This propeller pulls a toy plane of 1.2 N along the floor, straight off the shaft of a 2 W motor at about 13,000 rpm, clockwise seen from behind. From the front end of the shaft, which is 2 mm thick and knurled, it is 11.7 mm back to the motor's bearing boss and 15 mm to the edge of the deck; the shaft's axis is 55 mm above the floor, of which 20 mm must stay clear. Children's fingers will touch it and may lift the plane by it, and 20,000 are wanted a year.

The floor allows a radius of 35 mm; I take 28 mm, which leaves 27 mm of clearance. Two blades are moulded in one piece with the hub, in PP, which is tough and gives way when it hits something.

The blind bore is 1.9 mm, so it grips the 2 mm knurls with 0.1 mm of interference. It is 7.7 mm deep: pressed on until the shaft bottoms, the hub stops 4 mm short of the motor's boss. A chamfer starts the fit.

The blades twist from 40 degrees at the root to 17 at the tip, which keeps the pitch just over 50 mm along the outer part. They are widest, 9.3 mm, at a radius of 19 mm. They are 1.2 mm thick in the middle and about 0.6 mm at the edges. Left square, the corners of those edges would be sharp, the leading edge's front one under 90 degrees, and at the tips they would meet a finger at 38 m/s. So all the blades' edges, tips included, are rounded by 0.25 mm.

A blade of 0.17 g at 16 mm pulls with about 5 N at full speed, or 1 MPa at its root. The hub tapers both ways from the blades, where the mould parts.

The part in FreeCAD (millimetres):

```python
"""Propeller, right-handed: z runs forward from the back of its hub, and the shaft's front end comes to z = PROP_BORE_L.

MOTOR_X (front of the motor's can) and PROP_X (back of the hub) are measured back from the front edge of the deck;
SHAFT_OUT is how far the shaft stands out of the can.
"""

import FreeCAD as App
import Part
from FreeCAD import Vector
from math import cos, radians, sqrt, tan

DRAFT = 0.6
LEAN = tan(radians(DRAFT))
MOUTH = 0.3
MOTOR_X = -1.5
SHAFT_OUT = 13.5
PROP_X = -7.3
COLLAR_L = 4.8
SPINNER_D, SPINNER_L, SPINNER_R, SPINNER_TIP = 7.4, 10.5, 9, 1.2
PROP_BORE, PROP_BORE_L = 1.9, PROP_X - MOTOR_X + SHAFT_OUT  # pressed on until the shaft meets the bottom of the bore
BLADE_Z, BLADE_T, BLADE_EDGE, BLADE_ROUND = 2.4, 1.2, 0.7, 0.25
BLADE = [(2.5, 4.2, 40), (8, 5.6, 34), (13, 7.6, 28), (19, 8.6, 23), (24, 7.4, 19), (28, 4, 17)]  # radius, width, pitch angle


def blade_section(radius, width, angle):
    half, rise = width / 2, width / 2 * tan(radians(angle))
    edge, belly = BLADE_EDGE / 2, BLADE_T / 2 / cos(radians(angle))
    a = Vector(radius, -half, BLADE_Z - edge - rise)
    b = Vector(radius, half, BLADE_Z + rise - edge)
    c = Vector(radius, half, BLADE_Z + rise + edge)
    d = Vector(radius, -half, BLADE_Z + edge - rise)
    return Part.Wire([
        Part.Arc(a, Vector(radius, 0, BLADE_Z - belly), b).toShape(),
        Part.LineSegment(b, c).toShape(),
        Part.Arc(c, Vector(radius, 0, BLADE_Z + belly), d).toShape(),
        Part.LineSegment(d, a).toShape(),
    ])


r = SPINNER_D / 2
blade = Part.makeLoft([blade_section(*section) for section in BLADE], True, False, False, 8)
root = BLADE[0][0]
edges = [e for e in blade.Edges if e.CenterOfMass.x > root + 0.01]
blade = blade.makeFillet(BLADE_ROUND, edges)  # for fingers; the root's end lies inside the hub

tip = Vector(SPINNER_TIP / 2, 0, SPINNER_L)
collar = Vector(r - BLADE_Z * LEAN, 0, COLLAR_L)
chord = collar - tip
sagitta = SPINNER_R - sqrt(SPINNER_R**2 - (chord.Length / 2) ** 2)
outward = Vector(-chord.z, 0, chord.x).normalize()
spinner = Part.Arc(tip, (tip + collar) * 0.5 + outward * sagitta, collar).toShape()
outline = Part.makePolygon([
    collar,
    Vector(r, 0, BLADE_Z),
    Vector(r - BLADE_Z * LEAN, 0, 0),
    Vector(PROP_BORE / 2 + MOUTH, 0, 0),
    Vector(PROP_BORE / 2, 0, MOUTH),
    Vector(PROP_BORE / 2, 0, PROP_BORE_L),
    Vector(0, 0, PROP_BORE_L),
    Vector(0, 0, SPINNER_L),
    tip,
])
hub = Part.Face(Part.Wire([spinner] + outline.Edges)).revolve(Vector(0, 0, 0), Vector(0, 0, 1), 360)
propeller = hub.multiFuse([blade, blade.rotated(Vector(0, 0, 0), Vector(0, 0, 1), 180)]).removeSplitter()

result = propeller
Part.show(result)
```
